- Last stop for a robot's shoulder, if the drive runs past its limit.
- It sits at the end of a curved track in an aluminium bracket. From the shoulder axis, the track's outer wall is at radius 92, with 5 mm corners. The track is 22 deep and open toward the middle, where a boss of radius 54 turns.
- A flat aluminium dog, reaching out to radius 91 and to 1 mm from the track's floor, comes to 27.5° from the track's end wall in normal work. It must not touch then.
- Peak drive torque on the dog: 1100 N m. Rotor and arm at full speed carry 125 J.
- Metal meets metal about 8° after first touch.
- Dry hall; 360 pieces a year.

The block has to soak up 125 J within 8° with the drive off, or hold the drive's peak torque at rest. Steel would pass the blow to the gearbox, and soft rubber would let metal meet. I choose polyurethane of 64 Shore D, milled from sheet.

It is a ring sector of 27°, which leaves 0.5° free past normal travel. Radii of 56 and 91.8 clear the turning boss by 2 mm and leave 0.2 mm for glue at the outer wall. At 21 mm thick it stays 1 mm under the track's mouth. The 5 mm corners match the track's.

At 1100 N m the dog presses with 1100/0.0735 = 15 kN, or 21 MPa on 35 × 20 mm. The block should give about 15 % there. At 30 %, about 8°, it should have taken 150 J, at about twice that force. These are estimates to be tested, with the gearbox in the path.

The part in CadQuery (millimetres):

```python
"""Stop buffer. Origin on the shoulder axis, level with the track's floor. The drive's peak torque should squeeze it by about 15 % (21 MPa); at 30 %, about where metal meets metal, it should have taken 150 J."""

import math

import cadquery as cq

LIP_D = 112  # the bracket's bore round the turning boss; the buffer's inner edge is flush with it
STOP_CORNER = 5
TRACK_R, TRACK_DEEP = 92, 22
BUFFER_ARC = 27
BUFFER_PLAY = 0.2


def polar(radius, angle):
    a = math.radians(angle)
    return (radius * math.cos(a), radius * math.sin(a))


def sector(inner, outer, start, end, r=STOP_CORNER):
    """A part of a ring, with round corners, ready to extrude."""
    middle = (start + end) / 2
    corners = [polar(inner, start), polar(outer, start), polar(outer, end), polar(inner, end)]
    sketch = (
        cq.Sketch()
        .segment(corners[0], corners[1])
        .arc(corners[1], polar(outer, middle), corners[2])
        .segment(corners[2], corners[3])
        .arc(corners[3], polar(inner, middle), corners[0])
        .assemble()
        .vertices()
        .fillet(r)
        .reset()
    )
    return cq.Workplane("XY").placeSketch(sketch)


def buffer_outline():
    return sector(LIP_D / 2, TRACK_R - BUFFER_PLAY, 0, BUFFER_ARC)


buffer = buffer_outline().extrude(TRACK_DEEP - 1)

result = buffer
```
